Two spur gears run in a grease bath on the outside of a robot's wrist. Design their cover. Datum: the flat face of the cast aluminium cheek, at the first gear's axis.

- Gears: both 98 mm over the tips, axes 94 mm apart. The shafts' ends stand 22.5 mm out from the face.
- Cheek: its outline runs 62 mm round each axis. Openings of 90 mm at the first axis and 66 mm at the second leave the rest free for sealing and threads.
- Grease is pressed in at one end and old grease let out at the other, without removing the cover. The service kit uses M10 × 1 taper plugs, 8 mm long.
- The wrist may knock against castings and fixtures.
- Joint sealed with liquid gasket, IP54.
- Every gram counts out here, but 300 a year must stay cheap.

A shallow tray follows the cheek's outline: two arcs of 62 mm radius, 94 mm apart, joined by straight sides. I mill it from 6061-T6 plate. It is light, and at 300 a year no casting pattern is needed for so plain a shape.

The inside has the same form at 51 mm radius, 2 mm outside the gear tips. It is 24 mm deep, so the shafts' ends keep 1.5 mm. The top is 4 mm thick, which makes 28 mm in all.

The 11 mm wall follows from what goes into it. A grease plug is 8 mm long and needs that much thread, so there is one M10 × 1 hole through the wall at each end of the tray. Eight M4 screws run down the middle of the wall, with their heads in counterbores 11 mm deep, out of the way of knocks. The same wall gives the liquid gasket a wide land. The upper edge is chamfered 1 mm.

The model, in build123d:

```python
"""Cheek cover. The cheek's face, on which it lies, is at z = 74; z = 0 is the middle of the wrist."""

import math
from dataclasses import dataclass, replace
from functools import cache
from build123d import *

J2_AHEAD, J2_HIGH = 220, 560
ARM = 900  # J2 to J3
OFFSET = 160  # J3 to the forearm's axis
X, Y, Z = Vector(1, 0, 0), Vector(0, 1, 0), Vector(0, 0, 1)
STOCK = 3  # on the faces of a casting that are machined
PITCH = {3: 0.5, 4: 0.7, 5: 0.8, 6: 1, 8: 1.25, 10: 1.5, 12: 1.75, 16: 2, 20: 2.5}
TAP_DRILL = {3: 2.5, 4: 3.3, 5: 4.2, 6: 5, 8: 6.8, 10: 8.5, 12: 10.2, 16: 14, 20: 17.5}
CLEARANCE = {3: 3.4, 4: 4.5, 5: 5.5, 6: 6.6, 8: 9, 10: 11, 12: 13.5, 16: 17.5, 20: 22}
COUNTERBORE = {4: 8, 5: 9.5, 6: 11, 8: 15, 10: 18, 12: 20, 16: 28}
HEAD = {3: (5.5, 2.5), 4: (7, 3), 5: (8.5, 4), 6: (10, 5), 8: (13, 6), 10: (16, 8), 12: (18, 10), 16: (24, 14), 20: (30, 17)}  # ISO 4762: across, key
PLUG_L, PLUG_PITCH = 8, 1  # DIN 906 taper plugs, M8 x 1 and M10 x 1
POINT, JIG_POINT = (math.tan(math.radians(90 - angle / 2)) / 2 for angle in (140, 118))  # a drill's point, in diameters


def frame(origin, z, x=X):
    return Plane(origin=origin, x_dir=x, z_dir=z)


def level(z):
    return Plane.XY.offset(z)


def polar(r, degrees):
    return r * math.cos(math.radians(degrees)), r * math.sin(math.radians(degrees))


def radial(r, degrees, z):
    """The plane that touches a cylinder about z, and looks outward."""
    return frame((*polar(r, degrees), z), (*polar(1, degrees), 0), Z)


def ring(pcd, count, start=0):
    return tuple(polar(pcd / 2, start + 360 * k / count) for k in range(count))


def clusters(start, *rows):
    """Three groups of screws; each row is a radius and its angles from the group's middle."""
    return tuple(polar(r, start + 120 * k + a) for k in range(3) for r, angles in rows for a in angles)


def outline(points):
    """A polygon of (x, y) or (x, y, corner radius)."""
    spots, turns = [Vector(p[0], p[1]) for p in points], []
    for k, (spot, point) in enumerate(zip(spots, points)):
        if len(point) < 3:
            turns.append((spot,))
            continue
        back, on = (spots[k - 1] - spot).normalized(), (spots[(k + 1) % len(spots)] - spot).normalized()
        half, r = math.radians(back.get_angle(on)) / 2, point[2]
        turns.append((spot + back * r / math.tan(half), spot + (back + on).normalized() * (r / math.sin(half) - r), spot + on * r / math.tan(half)))
    edges = []
    for turn, after in zip(turns, turns[1:] + turns[:1]):
        edges += [Edge.make_three_point_arc(*turn)] if len(turn) == 3 else []
        edges += [Edge.make_line(turn[-1], after[0])] if (turn[-1] - after[0]).length > 1e-6 else []
    return Wire(edges)


def belt(circles, inset=0.0):
    """The outline drawn tight round circles (x, y, r), taken anticlockwise."""
    ways = [math.atan2(b[1] - a[1], b[0] - a[0]) - math.acos((a[2] - b[2]) / math.dist(a[:2], b[:2])) for a, b in zip(circles, circles[1:] + circles[:1])]
    on = lambda c, way: Vector(c[0] + (c[2] - inset) * math.cos(way), c[1] + (c[2] - inset) * math.sin(way))
    edges = []
    for k, circle in enumerate(circles):
        sweep = (ways[k] - ways[k - 1]) % math.tau
        edges.append(Edge.make_three_point_arc(on(circle, ways[k - 1]), on(circle, ways[k - 1] + sweep / 2), on(circle, ways[k])))
        edges.append(Edge.make_line(on(circle, ways[k]), on(circles[(k + 1) % len(circles)], ways[k])))
    return Wire(edges)


def prism(wire, plane, length):
    return Solid.extrude(plane * Face(wire), plane.z_dir * length)


def turned(profile, plane=Plane.XY):
    """The profile (r, z) revolved about the plane's normal."""
    return Solid.revolve(Plane.XZ * Face(outline(profile)), 360, Axis.Z).moved(plane.location)


def cut(*tools):
    add(list(tools), mode=Mode.SUBTRACT)


@dataclass(frozen=True)
class Screws:
    """A pattern of ISO 4762 screws, class 12.9. face is where the two pieces meet and looks toward the heads."""

    size: int
    length: float
    spots: tuple
    grip: float  # from the face to under the heads
    face: Plane
    sink: float = 0  # depth of the counterbores
    through: float = 0  # the wall, where the thread goes right through it
    duct: float = 0  # the tap drill goes on to this depth, as a way for grease
    lean: float = 0  # of the heads, away from the pattern's middle
    fine: bool = False  # the thread of a grease plug

    @property
    def pitch(self):
        return PLUG_PITCH if self.fine else PITCH[self.size]

    @property
    def core(self):
        return self.size - PLUG_PITCH if self.fine else TAP_DRILL[self.size]

    @property
    def thread(self):
        return self.through or self.length - self.grip + 2 * self.pitch

    @property
    def drilled(self):
        return self.through or self.duct or self.thread + 2 * self.pitch

    @property
    def places(self):
        return [self.face.location * (Location((x, y, 0), (-y, x, 0), self.lean) if self.lean else Pos(x, y)) for x, y in self.spots]

    @property
    def overrun(self):
        """Carries a leaning hole right through the face."""
        return self.size * math.tan(math.radians(self.lean))

    def placed(self, place):
        return replace(self, face=Plane(place * self.face.location))

    def seen_from(self, place):
        return self.placed(place.inverse())

    def tapped(self):
        r, core = self.size / 2, self.core
        end = [(0, -self.thread)] if self.through else [(core / 2, -self.thread), (core / 2, -self.drilled), (0, -self.drilled - core * (JIG_POINT if self.duct else POINT))]
        hole = turned([(0, self.overrun), (r, self.overrun), (r, -self.thread), *end])
        return [hole.moved(place) for place in self.places]

    def cleared(self):
        r, end = CLEARANCE[self.size] / 2, self.grip + self.overrun
        head = [(COUNTERBORE[self.size] / 2, end), (COUNTERBORE[self.size] / 2, end + self.sink)] if self.sink else []
        hole = turned([(0, -self.overrun), (r, -self.overrun), (r, end), *head, (0, end + self.sink)])
        return [hole.moved(place) for place in self.places]

    def threads(self):
        ends = [(place.position, (place * Pos(0, 0, -self.thread)).position) for place in self.places]
        return [{"male": False, "d": self.size, "pitch": self.pitch, "from": list(a), "to": list(b)} for a, b in ends]

    def fitted(self, link):
        return [link * place * Pos(0, 0, self.grip) * make_screw(self.size, self.length) for place in self.places]


def port(size, depth, plane, sunk=1):
    """A hole for a taper plug, which draws tight so far under the plane. The thread ends two turns past the plug; only the tap drill goes on to the depth."""
    return Screws(size, sunk + PLUG_L, ((0, 0),), 0, plane, duct=depth, fine=True)


def tapped(*patterns):
    return [hole for screws in patterns for hole in screws.tapped()]


@dataclass(frozen=True)
class Reducer:
    """A cycloidal reducer with its main bearings and their seal. z = 0 is the carrier's face."""

    name: str
    ratio: float  # input turns for one turn of the joint; a single stage turns the other way from two
    flange_d: float
    body_d: float
    carrier_d: float
    nose: float  # the carrier stands this far out of the case
    flange: tuple  # from, to
    length: float
    bore: float  # through the carrier, for the input
    seal: tuple  # O-ring in the carrier's face
    case_screws: Screws
    carrier_screws: Screws
    kg: float
    input_bearing: tuple = ()  # bore, outside, width of the pair that carries an eccentric input shaft
    ways: tuple = ()

    @property
    def sump_d(self):
        """Of the hollow inside the carrier's O-ring, which gathers the old grease."""
        return self.seal[0] - 4

    @property
    def input_bearings(self):
        return [Pos(0, 0, 1), Pos(0, 0, self.length - 1 - self.input_bearing[2])]

    @property
    def case_seal(self):
        """The O-ring in the case's rear spigot, and where it lies."""
        return (self.body_d - 4, 2.5), self.flange[1] + 5


def down(z):
    return frame((0, 0, z), -Z)


RV2 = Reducer("cycloidal reducer 320E, ratio 171", 171, 325, 284, 245, 11, (33, 58), 118, 62, (90, 3),
              Screws(12, 45, ring(304, 16, 11.25), 25, down(58)), Screws(12, 35, clusters(90, (101, (-21, -7, 7, 21)), (74, (-10, 10))), 17, down(0), sink=13), 43, ways=(78, 8))
RV3 = Reducer("cycloidal reducer 160N, ratio 125.21", 125.21, 238, 202, 179, 11, (22, 42), 104, 44, (66, 2.5),
              Screws(10, 40, ring(220, 12, 15), 20, down(42)), Screws(10, 35, clusters(0, (64, (-27, -9, 9, 27)), (43, (0,))), 19, down(0), sink=11), 22, ways=(57, 6))
B6807 = (35, 47, 7)
RV6 = Reducer("single-stage cycloidal reducer size 15, ratio 59, 226 N m, eccentric shaft on two ball bearings", -59, 146, 124, 105, 6, (6, 24), 56, 42, (66, 2),
              Screws(5, 20, ring(135, 12, 15), 10, down(24), sink=8), Screws(8, 20, ring(82, 6, 15), 9, down(0), sink=9), 5, B6807, (57, 6))


@dataclass(frozen=True)
class Gear:
    """A keyed gear. steps are (diameter, length) along z, with 0 for the toothed one; the key lies on +x."""

    module: float
    teeth: int
    bore: float
    key: int
    steps: tuple

    @property
    def tip_d(self):
        return self.module * (self.teeth + 2)

    @property
    def span(self):
        start = sum(length for _, length in self.steps[:[d for d, _ in self.steps].index(0)])
        return start, start + dict(self.steps)[0]

    @property
    def end(self):
        return sum(length for _, length in self.steps)


CHEEK_GEAR = Gear(2, 47, 12, 4, ((0, 10), (24, 9)))


def centres(a, b):
    return a.module * (a.teeth + b.teeth) / 2


DRAIN_BEARING = 120
DRAIN_R = 100
DRAIN_Z = 165
CARRIER_Y = -138  # of the J2 and J3 reducers
J2_WALL_Y = 10
J2_MOTOR_Y = 40
ARM_FLOOR = -168
ARM_BOSSES = ((0, 151, 127, RV2), (ARM, 118, 98, RV3))  # z, radius, recess radius, reducer
J3_WALL_Y = -12
J3_MOTOR_Y = 12
ADAPTER_D = 154
HEAD_R = 60
CHEEK_OUT = 74
CHEEK_R = 62
CHEEK_CENTRES = centres(CHEEK_GEAR, CHEEK_GEAR)
CHEEK = [(0, 0, CHEEK_R), (CHEEK_CENTRES, 0, CHEEK_R)]
CHEEK_COVER_H, CHEEK_COVER_ROOM = 28, (51, 24)  # the room's radius and depth
CHEEK_SCREWS = Screws(4, 25, tuple((x, s * y) for x, y in ((-40, 40), (20, 56.5), (74, 56.5), (134, 40)) for s in (1, -1)), 17, level(CHEEK_OUT), sink=11)
J3_DRAIN_AT = frame((-RV3.ways[0] / 2, CARRIER_Y, ARM), Y)
J3_DRAIN_DEPTH = 15  # to the duct that comes in from the boss's rim
GREASE_HOLES = {
    "base": [port(10, 195 - DRAIN_R, radial(195, DRAIN_BEARING, DRAIN_Z), 4)],
    "turret": [port(10, 28, frame(way * 152 + Z * 310, way, Z), 4) for way in (-Y, X)] + [port(10, J2_MOTOR_Y - J2_WALL_Y + 1, frame((-J2_AHEAD, J2_MOTOR_Y, J2_HIGH + 112), Y))],
    "arm": [port(10, CARRIER_Y - ARM_FLOOR - 2, frame((32, ARM_FLOOR, -16), -Y)),
            port(10, ARM_BOSSES[1][1] + J3_DRAIN_AT.origin.X, frame((-ARM_BOSSES[1][1], CARRIER_Y - J3_DRAIN_DEPTH, ARM), -X, Y))],
    "elbow": [port(10, 26, frame((0, 92, 76), Y), 4), port(10, J3_MOTOR_Y - STOCK - J3_WALL_Y + 1, frame((-OFFSET, J3_MOTOR_Y - STOCK, -80), Y))],
    "adapter": [port(10, 57, radial(ADAPTER_D / 2, 180, 10))],
    "wrist": [port(10, 26, radial(HEAD_R, bearing, 0)) for bearing in (0, 180)],
    "cheek": [port(10, CHEEK_R - CHEEK_COVER_ROOM[0] + 2, frame((x + way * CHEEK_R, 0, CHEEK_OUT + CHEEK_COVER_H / 2), X * way, Y), 0) for x, way in ((0, -1), (CHEEK_CENTRES, 1))],
    "hand": [port(10, 27, frame((RV6.flange_d / 2, 0, 108), X, Y))],
}


def hex_socket(across, top, depth):
    return prism(outline(ring(across / math.cos(math.pi / 6), 6)), level(top), -depth)


@cache
def make_screw(size, length):
    across, key = HEAD[size]
    r, edge = size / 2, min(0.6, 0.12 * size)
    with BuildPart() as part:
        add(turned([(0, -length), (r - edge, -length), (r, edge - length), (r, 0), (across / 2, 0), (across / 2, 0.9 * size), (across / 2 - 0.1 * size, size), (0, size)]))
        cut(hex_socket(key, size, 0.55 * size))
    return part.part


r, depth = CHEEK_COVER_ROOM
with BuildPart() as part:
    add(prism(belt(CHEEK), level(CHEEK_OUT), CHEEK_COVER_H))
    chamfer(part.edges().group_by(Axis.Z)[-1], 1)
    cut(prism(belt(CHEEK, CHEEK_R - r), level(CHEEK_OUT), depth), *CHEEK_SCREWS.cleared(), *tapped(*GREASE_HOLES["cheek"]))

result = part.part
```
